- Carries the weight of a lamp's lower arm about its horizontal pivot, so that light friction can hold the arm.
- The load is nil with the arm upright and grows with the sine of its lean, to 2.95 N m at 66° forward. The arm also leans 34° back.
- Friction can make up errors of about 1 N m.
- Datum: the pivot's axis, and the front face of the fixed housing.
- Room: a chamber Ø25 and 19.8 mm deep behind that face, and a recess Ø24.6 and 3 mm deep in front. An arbor of Ø15.4 stands in the middle. From 3 to 6 mm in front, a slot between 7.8 and 12.2 mm from the axis leads on to the arm, and lets a leg swing through the arm's whole travel.
- Anchors: Ø3.2 holes parallel to the axis, 10.5 mm from it. The fixed one is free from 19.8 to 27 mm behind the face, and a key fills the rest of it; the arm's runs from 6 to 15.5 mm in front. They line up when the arm is upright.
- Need: 50,000 a year.

A torsion spring suits a load that starts from nothing at upright and rises both ways. It is coiled right-handed from 3 mm music wire and stress-relieved.

- Rate: with a mean diameter of 19.6 mm and about 4.8 turns, 206,000 × 3⁴ / (64 × 19.6 × 4.8) = 2,770 N mm a radian. At 66° that is 3.2 N m, 0.25 over the load.
- Stress: 32 × 3,200 / (π × 3³) = 1,200 MPa in bending, before the curvature's share of about 13%. Music wire of this size has a strength of about 1,800 MPa or more and stands that; a softer spring wire could take a set.
- Fit: opened by 32°, the coil is 22.6 mm outside and 16.6 mm inside. Wound by 66° from rest, its bore shrinks to about 15.5 mm, just clear of the arbor. Opened by 34° it stays under Ø24.6.
- The pitch of 3.4 mm leaves 0.4 mm between turns, so they don't rub as winding adds to them.
- Both ends bend into legs parallel to the axis, which simply push into their holes.

CAD program (FreeCAD, mm):

```python
"""Shoulder spring."""

import FreeCAD as App
import Part
from FreeCAD import Vector
from math import atan2, cos, degrees, pi, radians, sin

LOWER_ANGLE = 58
DRUM_H = 9.5
SHOULDER_H = 29.5
PLATE_T = 6
KEY_H = 2.5
COIL_WIRE, COIL_R, COIL_PITCH, COIL_TURNS = 3, 9.8, 3.4, 5  # 2.8 N m a radian
COIL_Z = -1.2
COIL_BEND = 4
COIL_OPENED = 90 - LOWER_ANGLE
COIL_RISE = degrees(atan2(COIL_PITCH, 2 * pi * COIL_R))
KNEE_AHEAD, KNEE_UP = COIL_BEND * (1 - sin(radians(COIL_RISE))), COIL_BEND * cos(radians(COIL_RISE))
LEG_LEAD = degrees(atan2(KNEE_AHEAD, COIL_R))
COIL_WOUND = 360 * COIL_TURNS - COIL_OPENED - 2 * LEG_LEAD


def coil_path():
    """z = 0 is the housing's front face, +z points to the rear and +y down.

    The fixed leg stands at +y; the front leg reaches through the slot into the arm, drawn leaning 32° back.
    """
    up = Vector(0, 0, 1)
    helix = Part.makeHelix(COIL_PITCH, COIL_PITCH * COIL_WOUND / 360, COIL_R)
    helix.translate(Vector(0, 0, COIL_Z))
    coil = helix.Edges[0]
    legs, bends = [], []
    for end, way, tip in (
        (coil.FirstParameter, -1, 0.5 - PLATE_T - DRUM_H),
        (coil.LastParameter, 1, SHOULDER_H - KEY_H - 0.5),
    ):
        start = coil.valueAt(end)
        heading = coil.tangentAt(end) * way
        ahead = Vector(heading.x, heading.y, 0).normalize()
        knee = start + ahead * KNEE_AHEAD + up * (way * KNEE_UP)
        centre = knee - ahead * COIL_BEND
        middle = centre + (knee + start - centre * 2).normalize() * COIL_BEND
        bends.append((start, middle, knee))
        legs.append((knee, Vector(knee.x, knee.y, tip)))
    path = Part.Wire(
        [
            Part.LineSegment(legs[0][1], legs[0][0]).toShape(),
            Part.Arc(bends[0][2], bends[0][1], bends[0][0]).toShape(),
            coil,
            Part.Arc(*bends[1]).toShape(),
            Part.LineSegment(*legs[1]).toShape(),
        ]
    )
    path.rotate(Vector(0, 0, 0), up, 90 + COIL_OPENED + LEG_LEAD)
    return path


path = coil_path()
diameter = COIL_WIRE

profile = Part.Wire(Part.makeCircle(diameter / 2, path.Vertexes[0].Point, Vector(0, 0, 1)))
result = path.makePipeShell([profile], True, False)
Part.show(result)
```
